This is the visible front half of a toy guitar's hollow neck and head, with raised strings, frets and pegs and a printed fretboard; 100,000 a year, for indoor play and drops. Measure x from the centreline, y from the body's tail and z forward from the seam with the rear half, which has the same outline, a lip 1.5 mm high set 1.28 mm in from the edge, and 2.6 mm screws rising 6 mm past the seam at (0, 228), (0, 295), (0, 362), (0, 428) and (15, 490). The body's face covers the neck up to y = 206.8, with its underside at z = 8, side ribs 42 mm apart and an end rib at y = 160.8; its 5.5 mm bosses, which take 2.6 mm screws from behind through both neck halves, reach down to z = 2 at x = ±10.5, y = 171 and 202, and an 8.7 mm cup to z = 3 at (0, 180). Five strings arrive there 5.1 mm apart, tops at z = 15, and a 30 N knock strikes the head at y = 490.

The knock makes 30 × 288 = 8,640 N·mm about the upper bosses, so the neck needs depth and a long grip in the body. I mould it in ABS, which is stiff and prints well, as an open-backed shell with 2.4 mm walls. Its tongue starts at y = 161 and steps down to z = 8 under the body's face. Four cups take the bosses, and their 2 mm floors end at the seam, so the screws clamp solid plastic.

Three ribs 1.1 mm thick run along the neck, the middle one to y = 460, and cross ribs tie each screw post to the walls. The step at the heel is the weak section: this half relies on the rear one screwed to it, and first samples need a knock test there.

The strings are 1.3 mm wide, thinner than the wall, and the 9 mm pegs are cored from behind, both against sink marks. The fretboard is a field sunk by 0.3 mm, which gives the print a clean edge.

CAD program (CadQuery, mm):

```python
"""Neck front."""

import math
import cadquery as cq

WALL, THIN, RIB = 2, 1.6, 1.1
DRAFT, RIB_DRAFT = 1.5, 0.6  # degrees
PLAY = 0.2
NECK_LIP_H = 1.5
LIP_PLAY = 0.15
BOSS, PILOT, CLEAR = 5.5, 2, 2.8  # for 2.6 tapping screws
FRONT = 10
CEILING = FRONT - WALL
WAIST_Y = 160
TONGUE_X = 10.5
TONGUE_ROWS = (171, 202)
TONGUE_SCREWS = [(x, y) for y in TONGUE_ROWS for x in (-TONGUE_X, TONGUE_X)]
NECK_FRONT = 13.5
NECK_WALL = 2.4
NECK_FRONT_EDGE = 2
HEEL_W, HEEL_Y, TONGUE_Y = 41.5, 207, WAIST_Y + 1
HEEL = [(HEEL_W / 2, TONGUE_Y, 5), (HEEL_W / 2, 215.5, 4.5), (16.7, 217.5, 2)]
NECK = [*HEEL, (13.8, 418, 22), (28.5, 438.5, 9), (20.5, 457.5, 25), (19.5, 474, 8), (27, 482, 12.5), (24.5, 503.5, 12.5),
        (2.5, 497.5, 12.5), (-22.5, 430.5, 12), (-13.8, 418, 17), *[(-x, y, r) for x, y, r in reversed(HEEL)]]
NECK_SCREWS = [(0, 228), (0, 295), (0, 362), (0, 428), (15, 490)]
SPINES, CUP_WALL = [(-TONGUE_X, 280), (0, 460), (TONGUE_X, 280)], 1.4  # x and end of each rib
NUT_Y, NUT_W, NUT_STEPS = 406, 23, [(3.5, 1), (8, 0.5)]  # length and height of each step
PEG_D, PEG_H = 9, 3
PEGS = [(-11.2 + 6.4 * k, 436 + 15.3 * k) for k in range(4)]
BADGE = [(11, 459, 1), (-4, 444, 12), (0, 429.5, 9), (15, 429.5, 10), (21.5, 445, 12)]
STRING_W, STRING_Z, BRIDGE_PITCH, NUT_PITCH = 1.3, 15, 5.1, 3.9
STRINGS = range(-2, 3)
STRING_ENDS = [(-9.5, 433), (-2.8, 449), (2.7, 464), (5, 466), (10.5, 480)]
FRETBOARD = [(13.4, 218.5, 2), (11.4, NUT_Y - PLAY, 0.5)]  # a sunk field, ink-jet printed after moulding; its print is left off
FRETBOARD_Z, FRETS, FRET_Y, FRET_PITCH = NECK_FRONT - 0.3, 6, 252.5, 24.5
FRET_W, FRET_H, FRET_L, FRET_TAPER = 1.4, 0.7, 21.5, 0.6
PLATE_SCREWS = [(0, 111), (0, 180)]


def tan(degrees):
    return math.tan(math.radians(degrees))


def mirrored(half):
    return [*half, *[(-x, y, r) for x, y, r in reversed(half)]]


def outline(corners, inset=0):
    """A closed outline through counterclockwise corners (x, y, radius), moved inwards by inset."""
    path = cq.Workplane("XY")
    for i, (x, y, r) in enumerate(corners):
        x0, y0, _ = corners[i - 1]
        x1, y1, _ = corners[(i + 1) % len(corners)]
        a, b = math.atan2(y - y0, x - x0), math.atan2(y1 - y, x1 - x)
        half = math.remainder(b - a, 2 * math.pi) / 2
        mid = a + half
        # along the bisector: to the centre of a round corner, or to the moved sharp corner
        bend = math.copysign(r, half)
        reach = (bend if r else inset) / math.cos(half)
        cx, cy = x - reach * math.sin(mid), y + reach * math.cos(mid)
        if r:
            k = bend - inset
            start, middle, end = [(cx + k * math.sin(t), cy - k * math.cos(t)) for t in (a, mid, b)]
        else:
            start = (cx, cy)
        path = path.lineTo(*start) if i else path.moveTo(*start)
        if r:
            path = path.threePointArc(middle, end)
    return path.close()


def oblong(w, l, r=0):
    return [(w / 2, -l / 2, r), (w / 2, l / 2, r), (-w / 2, l / 2, r), (-w / 2, -l / 2, r)]


def drafted(corners, root, tip, edge=0, angle=DRAFT, inset=0):
    """A body that narrows from the height root to the height tip, where its edge is rounded."""
    narrowing = abs(tip - root) * tan(angle)
    wires = [
        outline(corners, inset).val().moved(cq.Location((0, 0, root))),
        outline(corners, inset + narrowing).val().moved(cq.Location((0, 0, tip))),
    ]
    body = cq.Workplane(obj=cq.Solid.makeLoft(wires, True))
    return body.faces(">Z").edges().fillet(edge) if edge else body


def post(d, root, tip, angle=RIB_DRAFT):
    """A drafted round post, d across at its tip."""
    h = abs(tip - root)
    return cq.Workplane(
        obj=cq.Solid.makeCone(d / 2 + h * tan(angle), d / 2, h, cq.Vector(0, 0, root), cq.Vector(0, 0, tip - root))
    )


def block(w, l, root, tip):
    """A drafted rib, w by l at its tip."""
    grow = 2 * abs(tip - root) * tan(RIB_DRAFT)
    return drafted(oblong(w + grow, l + grow), root, tip, angle=RIB_DRAFT)


def pilot(mouth, end):
    return post(PILOT + 0.05 - 2 * abs(end - mouth) * tan(RIB_DRAFT), mouth, end)


def stud(d, root, tip, edge):
    return post(d - 2 * (tip - root) * tan(DRAFT), root, tip, DRAFT).faces(">Z").edges().fillet(edge)


def at(points, body):
    """A copy of the body at each point."""
    return cq.Workplane("XY").pushPoints(points).eachpoint(lambda loc: body.val().moved(loc))


def string(points, root):
    """A round-topped rib through the points."""
    h = STRING_Z - root
    top = STRING_W / 2 - h * tan(DRAFT)
    section = outline([(-STRING_W / 2, 0, 0), (STRING_W / 2, 0, 0), (top, h, 0.5), (-top, h, 0.5)]).val()
    rib = None
    for start, end in zip(points, points[1:]):
        plane = cq.Plane((*start, root), (-1, 0, 0), (0, 1, 0))
        run = cq.Vector(end[0] - start[0], end[1] - start[1], 0)
        piece = cq.Workplane(obj=cq.Solid.extrudeLinear(section.moved(cq.Location(plane)), [], run))
        rib = rib.union(piece) if rib else piece
    return rib


def tongue_step(wall):
    """What lies above the neck's tongue, which dips under the face of the body."""
    step = drafted(oblong(HEEL_W + 10, 60), NECK_FRONT + 1, CEILING - wall)
    return step.translate((0, HEEL_Y + PLAY + wall - 30, 0))


def neck_room(wall):
    room = drafted(NECK, 0, NECK_FRONT - wall, max(NECK_FRONT_EDGE - wall, 0.4), inset=wall)
    return room.cut(tongue_step(wall))


def spines(face):
    """The ribs that tie a neck half's bosses to each other and to its walls, and carry its bending past the heel."""
    start = TONGUE_Y + WALL / 2
    ribs = at(NECK_SCREWS, block(2 * HEEL_W, RIB, face, PLAY)).combine()
    for x, end in SPINES:
        ribs = ribs.union(block(RIB, end - start, face, PLAY).translate((x, (start + end) / 2, 0)))
    return ribs


neck = drafted(NECK, 0, NECK_FRONT, NECK_FRONT_EDGE)
neck = neck.cut(tongue_step(0)).cut(neck_room(NECK_WALL).cut(spines(NECK_FRONT)))
neck = neck.cut(outline(NECK, (NECK_WALL - LIP_PLAY) / 2).extrude(NECK_LIP_H + PLAY))

for length, height in NUT_STEPS:
    step = drafted(oblong(NUT_W, length, 0.5), NECK_FRONT, NECK_FRONT + height, 0.3)
    neck = neck.union(step.translate((0, NUT_Y + length / 2, 0)))
neck = neck.union(drafted(BADGE, NECK_FRONT, NECK_FRONT + 0.6, 0.4))

neck = neck.cut(drafted(mirrored(FRETBOARD), NECK_FRONT, FRETBOARD_Z))
for k in range(FRETS):
    fret = drafted(oblong(FRET_L - k * FRET_TAPER, FRET_W, 0.6), FRETBOARD_Z, FRETBOARD_Z + FRET_H, 0.4)
    neck = neck.union(fret.translate((0, FRET_Y + k * FRET_PITCH, 0)))
for k, peg in zip(STRINGS, STRING_ENDS):
    neck = neck.union(string([(k * BRIDGE_PITCH, HEEL_Y + 2 * PLAY), (k * NUT_PITCH, NUT_Y + 1), peg], FRETBOARD_Z))

neck = (
    neck.union(at(PEGS, stud(PEG_D, NECK_FRONT, NECK_FRONT + PEG_H, 1.5)))
    .union(at(PEGS, stud(2.5, NECK_FRONT + PEG_H, NECK_FRONT + PEG_H + 0.4, 0.3)))
    .cut(at(PEGS, post(PEG_D - 2 * WALL, NECK_FRONT - NECK_WALL, NECK_FRONT + PEG_H - WALL)))
)
neck = (
    neck.union(at(NECK_SCREWS, post(BOSS, NECK_FRONT - NECK_WALL, 0)))
    .cut(at(NECK_SCREWS, pilot(0, NECK_FRONT - NECK_WALL)))
)

# cups for the shell's posts; their floors meet at the seam, where the screws clamp them
cup = BOSS + 2 * PLAY
neck = (
    neck.union(at(TONGUE_SCREWS, post(cup + 2 * CUP_WALL, CEILING - WALL / 2, 0)))
    .cut(at(TONGUE_SCREWS, post(cup, CEILING, WALL)))
    .cut(cq.Workplane("XY").pushPoints(TONGUE_SCREWS).circle(CLEAR / 2).extrude(WALL))
)
# room for the front shell's cup
neck = neck.cut(at([PLATE_SCREWS[1]], post(BOSS + 2 * THIN + 3 * PLAY, 0, CEILING)))

result = neck
```
